- Turns a robot's gripper up and down from a worm wheel inside the forearm.
- Datum: the wheel's mid-plane, z towards the gripper.
- Wheel: hexagon bore 27 mm, hub from −9 to 9, to sit without play.
- Bearings: 25 × 37 × 7 from −16 to −9, where the case is closed beyond −16.4; 25 × 47 × 12 from 9 to 21.
- A ring of 25.05 bore sits against the second bearing and must be sealed to the shaft by a 22 × 2 O-ring at z 25.
- The gripper's housing has a 20 mm square socket, corner radius 4.5, from 28.5 to 36. An M6 screw through it pulls it home and clamps the ring.
- Peak torque 22.7 N m, reversing. Hosed down.
- 40 a year.

The neighbours set most diameters, so the work lies in the fits and the order of assembly. The shaft is turned from 42CrMo4, then the hexagon and square are milled.

The hexagon is 27.03 mm, a light press in the wheel. Its end towards the blind bearing is tapered over 2 mm, because the wheel goes on from there. Standing proud of the 25 mm journals, it also gives both bearings a shoulder.

Both journals are 25.01 mm for pressed inner rings. Beyond the second bearing the shaft drops to 24.98, so the ring slides on. The O-ring's groove is 21.9 mm across, which squeezes the cord by a fifth.

The square is 19.94 mm and 7.3 mm long, of which 0.3 mm lies inside the ring, so the round shoulder stays clear of the housing. It stops 0.5 mm short of the socket's floor, so the screw clamps the ring and not the shaft's end. In the square, the weakest section, 22.7 N m makes 22,700 / (0.208 × 19.94³) = 14 MPa. Nickel protects the steel beside the bearing seats.

The model, in build123d:

```python
"""Wrist shaft."""

import math
from build123d import *

WHEEL_HEX, HEX_TIGHT, HEX_CORNERS, HEX_LEAD = 27, 0.03, 30.5, 2
JOINT_BEARING = (25, 47, 12)
STUB_BEARING = (25, 37, 7)
HUB_GROOVE_D = 21.9
HUB_GROOVE_Z = (23.5, 26.5)
HUB_HALF = 9
LINK_FACE = 28.5
SQUARE, SQUARE_R, SQUARE_L, SQUARE_LEAD = 20, 4.5, 7, 0.5
SQUARE_PLAY = 0.06
PITCH = {2: 0.4, 2.5: 0.45, 3: 0.5, 4: 0.7, 5: 0.8, 6: 1, 8: 1.25}
TIGHT = {10: 0.01, 12: 0.01, 22: 0.02, 25: 0.01, 35: 0.01, 40: 0.01, 47: 0.02}
CUT = Mode.SUBTRACT
CENTRE = [(0, 0)]


def oblong(x0, x1, y0, y1, r=0):
    with BuildSketch() as sketch:
        with Locations(((x0 + x1) / 2, (y0 + y1) / 2)):
            Rectangle(abs(x1 - x0), abs(y1 - y0))
        if r:
            fillet(sketch.vertices(), r)
    return sketch.sketch


def centred(w, h, r=0):
    return oblong(-w / 2, w / 2, -h / 2, h / 2, r)


def hexagon(across_flats):
    with BuildSketch() as sketch:
        RegularPolygon(across_flats / 2, 6, major_radius=False)
    return sketch.sketch


def pressed_on(bearing):
    """The journal for a pressed inner ring."""
    return bearing[0] + TIGHT[bearing[0]]


def pad(sketch, z0, z1, on=Plane.XY, mode=Mode.ADD):
    extrude(on.offset(min(z0, z1)) * sketch, amount=abs(z1 - z0), dir=on.z_dir, mode=mode)


def pocket(sketch, z0, z1, on=Plane.XY):
    pad(sketch, z0, z1, on, CUT)


def turned(*profile):
    """A solid of revolution about z from the corners (diameter, z) of its section."""
    with BuildPart() as solid:
        with BuildSketch(Plane.XZ):
            Polygon(*[(d / 2, z) for d, z in profile], align=None)
        revolve(axis=Axis.Z)
    return solid.part


def bore(points, profile, on=Plane.XY):
    tool = turned((0, profile[0][1]), *profile, (0, profile[-1][1]))
    add([on.location * Pos(*p) * tool for p in points], mode=CUT)


def tap(points, m, z0, z1, on=Plane.XY):
    """A blind thread from z0 to z1, drilled two pitches deeper."""
    core = m - PITCH[m]
    bore(points, [(m, z0), (m, z1), (core, z1), (core, z1 + math.copysign(2 * PITCH[m], z1 - z0))], on)


def rim_edges(part, z):
    """The outer edges of the largest flat face at height z."""
    faces = [f for f in part.faces().filter_by(Plane.XY) if abs(f.center().Z - z) < 1e-4]
    return max(faces, key=lambda f: f.area).outer_wire().edges()


def milled_to(section, z0, z1):
    with BuildSketch(mode=Mode.PRIVATE) as waste:
        Circle(SQUARE)
        add(section, mode=CUT)
    pocket(waste.sketch, z0, z1)


def square_end(shaft, side):
    end = LINK_FACE + SQUARE_L
    milled_to(centred(SQUARE - SQUARE_PLAY, SQUARE - SQUARE_PLAY, SQUARE_R), side * (LINK_FACE - 0.3), side * end)
    chamfer(rim_edges(shaft, side * end), SQUARE_LEAD)
    tap(CENTRE, 6, side * end, side * (end - 14))


def wheel_seat():
    """A shaft's section where the wheel is pressed on from -z, before its hexagon is milled."""
    return [(pressed_on(JOINT_BEARING), -HUB_HALF), (HEX_CORNERS - 2 * HEX_LEAD, -HUB_HALF), (HEX_CORNERS, HEX_LEAD - HUB_HALF), (HEX_CORNERS, HUB_HALF)]


def wheel_hexagon():
    milled_to(hexagon(WHEEL_HEX + HEX_TIGHT), -HUB_HALF, HUB_HALF)


def link_end():
    """A shaft's section from its bearing seat out to the link, with the groove of the hub ring's O-ring."""
    d, slide, outer, end = pressed_on(JOINT_BEARING), JOINT_BEARING[0] - 0.02, HUB_HALF + JOINT_BEARING[2], LINK_FACE + SQUARE_L
    near, far = HUB_GROOVE_Z
    return [(d, HUB_HALF), (d, outer), (slide, outer + 1), (slide, near), (HUB_GROOVE_D, near), (HUB_GROOVE_D, far), (slide, far), (slide, end), (0, end)]


def stub_end():
    d, end = pressed_on(STUB_BEARING), 0.5 - HUB_HALF - STUB_BEARING[2]
    return [(0, end), (d - 1, end), (d, end + 0.5)]


with BuildPart() as shaft:
    add(turned(*stub_end(), *wheel_seat(), *link_end()))
    wheel_hexagon()
    square_end(shaft, 1)

result = shaft.part
```
